- Holds the one-way bearing that keeps a breaker mechanism's camshaft from running back.
- Bearing: outer ring 52 mm across, 15 wide, without a key; its maker asks for an N6 seat. It reaches from 4.9 mm inside the side plate's inner face to 10.1 mm beyond that face, through the plate.
- Side plate: steel, 5 mm thick, with a 60 mm bore on the shaft's axis. It may be drilled around the bore.
- Torque to carry into the plate: 82 N m, as a shock at each closing.
- Room inside the plate: an arm sweeps past 5.2 mm from its face. A damper, 14 mm across, stands upright with its centre 41.5 mm straight behind the axis and 10 mm from the plate. A block's bevelled corner lies 34.6 mm from the axis, at 45° above that.
- Room outside: a carrier turns 10.4 mm from the plate's inner face.
- Indoors, greased; 1,500 a year.

The seat must be true to the plate's bore and the torque must not slip. I turn the housing from C45, with spigot, flange face and seat in one chucking.

- The spigot is 59.98 mm for the 60 mm bore. The seat is 51.98 mm, a 0.02 mm press on the ring, and leaves a 4 mm wall.
- That press alone does not hold the torque. With so thin a wall, and the ring taken as 5 mm thick, it gives about 8 MPa, which at a friction of 0.12 grips for 58 N m of the 82, and for less toward the loose end of N6. The bearing's wedging adds some grip, but I don't count on it. I therefore also have the ring bonded in with high-strength retaining compound, on a degreased seat and kept out of the bearing: 82 N m asks only 1.4 MPa of the bond. A worn bearing then comes out only with heat, or is renewed with its housing.
- The flange is 80 mm across and 5 thick, 0.2 mm clear of the arm. The spigot is 9.5 long, 0.9 mm short of the carrier.
- Three M4 screws hold the flange, but they sit in clearance holes and would let it creep round. Two 5 mm pins at 35 mm radius take the torque instead: 82/(2 × 0.035) = 1.2 kN each, or 47 MPa on the 5 mm flange.
- Two flats, 33.5 mm from the axis, pass the damper by about 2 mm and the block by 1. All five holes lie away from them.

The housing is blackened.

CAD program (CadQuery, mm):

```python
"""Backstop housing. Two pins take the backstop's torque into the plate. The flange's flats clear the damper and its block.

z runs outward along the shaft, with the plate's inner face at z = 30; x points back to the damper, and y up."""

import math
import cadquery as cq

ORIGIN = (0, 0)


def polar(centre, radius, angle):
    return (centre[0] + radius * math.cos(math.radians(angle)), centre[1] + radius * math.sin(math.radians(angle)))


SLIP = 0.02
CUP_SEAT = 0.02
EDGE = 0.4
INNER = 30
HOUSING_X = (25, 38)
BACKSTOP_D = 52
BACKSTOP_SEAT = BACKSTOP_D - CUP_SEAT  # N6; the ring is also bonded in with high-strength retaining compound, as the press alone would slip
BACKSTOP_SPIGOT, BACKSTOP_FLANGE, BACKSTOP_FLAT, BACKSTOP_FLATS_AT, BACKSTOP_END = 60, 80, 33.5, (0, 45), 39.5
BACKSTOP_HOLES = [polar(ORIGIN, 35, 102.5 + 50 * k) for k in range(5)]
BACKSTOP_SCREWS, BACKSTOP_PINS, BACKSTOP_PIN = BACKSTOP_HOLES[::2], BACKSTOP_HOLES[1::2], 5

# flange, spigot and bore
housing = (
    cq.Workplane("XY", origin=(0, 0, HOUSING_X[0]))
    .circle(BACKSTOP_FLANGE / 2)
    .extrude(INNER - HOUSING_X[0])
    .edges("%CIRCLE")
    .chamfer(EDGE)
    .faces(">Z")
    .workplane()
    .circle((BACKSTOP_SPIGOT - SLIP) / 2)
    .extrude(BACKSTOP_END - INNER)
    .faces(">Z")
    .edges()
    .chamfer(EDGE)
    .faces(">Z")
    .workplane()
    .hole(BACKSTOP_SEAT)
    .edges(cq.selectors.RadiusNthSelector(0))
    .chamfer(EDGE)
)

# flats on the flange
for angle in BACKSTOP_FLATS_AT:
    flat = (
        cq.Workplane("XY")
        .box(BACKSTOP_FLANGE, 2 * BACKSTOP_FLANGE, INNER - HOUSING_X[0], centered=(False, True, False))
        .translate((BACKSTOP_FLAT, 0, HOUSING_X[0]))
        .rotate((0, 0, 0), (0, 0, 1), angle)
    )
    housing = housing.cut(flat)

# screw and pin holes
for d, places in ((4, BACKSTOP_SCREWS), (BACKSTOP_PIN, BACKSTOP_PINS)):
    holes = (
        cq.Workplane("XY", origin=(0, 0, HOUSING_X[0] - 1))
        .pushPoints(places)
        .circle(d / 2)
        .extrude(INNER - HOUSING_X[0] + 2)
    )
    housing = housing.cut(holes)

result = housing
```
